- Fixed axle for the free wheel of a track module; it slides to tension the belt, then is clamped.
- Datum: the module's middle plane.
- Two bearings with 8 mm bores, centred 7.5 mm to each side. The axle must pass through them.
- Guide blocks with 8.1 mm slots lie from 20 to 28 mm on each side. A thin M8 nut, 4 mm high, bears on each block's outer face, tightened to 5 N m.
- An M4 screw's tip presses on the axle 24 mm from the datum on each side, with 100 N.
- Wheel load: 300 N upwards, with a tilting moment of 12 N m.
- Room: 40 mm to each side.
- Wet and dusty use; 600 a year.

A plain shank with a thread at each end lets the axle be pushed through the wheel from either side. The shank is ground to 7.99 mm. M8 threads at full size could catch in the bearings, so their crests are ground to 7.9 mm in the same plunge, which also takes off their burrs.

Length is 70 mm, so each end stands 3 mm out of its nut. The threads are 9 mm long and begin 2 mm inside the block's face, which lets the nuts clamp fully, while the tension screws press on smooth shank.

Between block and bearing the worst bending is 400 N x 16.5 mm = 6.6 N m, or about 6.8 N m with the belt's pull, which gives 135 MPa. The nuts add about 3,100 N of pull, 62 MPa. Together they come near 200 MPa, against roughly 240 MPa for annealed 303 stainless. That is a modest margin, accepted because the bearings fix the diameter.

The part in build123d (millimetres):

```python
"""Idler axle."""

from build123d import *

SLIP = 0.01  # off the shank, for g6
BORE = 8
AXLE_L, AXLE_THREAD, AXLE_CHAMFER = 70, 9, 0.8
AXLE_CREST = 7.9  # the M8 threads are topped to this, within 6g, and pass through the bearings


def rims(part, *rings):
    """The circular edges about Z with these (diameter, height)."""
    circles = part.edges().filter_by(GeomType.CIRCLE)
    return [e for e in circles for d, z in rings if abs(2 * e.radius - d) < 0.005 and (e.arc_center - Vector(0, 0, z)).length < 0.005]


with BuildPart() as axle:
    Cylinder(AXLE_CREST / 2, AXLE_L)
    Cylinder((BORE - SLIP) / 2, AXLE_L - 2 * AXLE_THREAD)
    chamfer(rims(axle, (AXLE_CREST, AXLE_L / 2), (AXLE_CREST, -AXLE_L / 2)), AXLE_CHAMFER)

result = axle.part
```
